A toy balance needs a rear upright that holds one end of the pivot, carries the scale behind the pointer and serves as the carrying handle for a 440 g toy. Heights are from its foot. The foot stands in a socket 65.4 mm long and 3 mm deep, where it may take 9 mm of the depth. The base has screw holes 21 mm each side of the middle, in line with the middle of that 9 mm, for 3 mm screws that reach 19.3 mm up. A spacer block is glued to the inner face up to 57 mm. The pivot's 9.9 mm shank enters at 89 mm, and the pointer's tip swings 37 mm above that, 12 degrees each way. A front upright hides everything below 110 mm. The pans pass 71 mm from the middle, and the top may reach 194 mm. A child may pull the handle backwards with 90 N. We need 20,000 a year.

This is one board that must be strong both upwards and across, so I rout it from 9 mm plywood and varnish it. Solid wood would have short grain somewhere around a handle slot.

The 65 mm foot fits the socket. Above 91 mm the sides flare at 25 degrees to a fan about 107 mm wide, which clears the pans. That makes room for a slot 19 mm high and about 77 mm long at its widest, with 11 mm of wood above it and 15 mm at each end. Its corners have a 4.5 mm radius for the cutter, and its edges are rounded 1 mm for the hand.

A 90 N pull at the slot's top bends the board most just above the block: 90 × 98 / (65 × 9² / 6) = 10 MPa, which plywood bears.

Five dots are engraved 0.5 mm deep. The middle one, 124 mm up, lies behind the level pointer's tip, and the next pair marks full swing. The outer pair is never reached. The pivot hole is 10 mm, and the screw pilots are 2.1 mm and 21 mm deep.

CAD program (CadQuery, mm):

```python
"""Rear upright, lying flat with its inner face up. Heights run along Y from the foot."""

from math import cos, radians, sin, tan
import cadquery as cq

BOARD = 9  # thickness of base, uprights, pointer and beam
EDGE = 1  # radius of the edges that a hand meets
UPRIGHT_W, PIVOT_H = 65, 89
WAIST_H, WAIST_R, FAN_ANGLE = 91, 6, 25
FAN_CENTRE, FAN_R, FAN_CORNER = 78, 88, 15
SLOT_INNER_R, SLOT_OUTER_R, SLOT_MARGIN, SLOT_CORNER = 58, 77, 17, 4.5
DOT_R, DOT_DEPTH = 46, 0.5
DOT_SIZES = [(-20, 6), (-9, 4.5), (0, 3), (9, 4.5), (20, 6)]  # angle, diameter
DOTS = [(DOT_R * sin(radians(a)), FAN_CENTRE + DOT_R * cos(radians(a)), d) for a, d in DOT_SIZES]
SHANK_HOLE = 10
SCREW_PILOT = 2.1
FOOT_PILOT_DEPTH = 21
FOOT_SCREW_X = (-21, 21)


def disc(radius):
    """A disc about the centre of the fan, as thick as the board."""
    return cq.Workplane("XY").center(0, FAN_CENTRE).circle(radius).extrude(BOARD)


def fan(radius, margin=0):
    """The fan of the rear upright, from its waist up to an arc, with its flanks set in by a margin."""
    waist = UPRIGHT_W / 2 - margin
    top = waist + FAN_R * tan(radians(FAN_ANGLE))
    return (
        cq.Workplane("XY")
        .polyline([(waist, WAIST_H), (top, WAIST_H + FAN_R), (-top, WAIST_H + FAN_R), (-waist, WAIST_H)])
        .close()
        .extrude(BOARD)
        .intersect(disc(radius))
    )


slot = fan(SLOT_OUTER_R, SLOT_MARGIN).cut(disc(SLOT_INNER_R)).edges("|Z").fillet(SLOT_CORNER)

rear = (
    fan(FAN_R)
    .edges("|Z")
    .edges(">Y")
    .fillet(FAN_CORNER)
    .union(cq.Workplane("XY").box(UPRIGHT_W, WAIST_H, BOARD, centered=(True, False, False)))
    .edges("|Z")
    .filter(lambda e: abs(e.Center().y - WAIST_H) < 0.01)
    .fillet(WAIST_R)
    .cut(slot)
    .faces("|Z")
    .edges("not <Y")  # all but the foot
    .fillet(EDGE)
)

rear = (
    rear.copyWorkplane(cq.Workplane("XZ"))
    .pushPoints([(x, BOARD / 2) for x in FOOT_SCREW_X])
    .hole(SCREW_PILOT, FOOT_PILOT_DEPTH)
    .copyWorkplane(cq.Workplane("XY", origin=(0, 0, BOARD)))
    .pushPoints([(0, PIVOT_H)])
    .hole(SHANK_HOLE)
)
for x, y, d in DOTS:  # the scale, engraved
    rear = rear.pushPoints([(x, y)]).hole(d, DOT_DEPTH)

result = rear
```
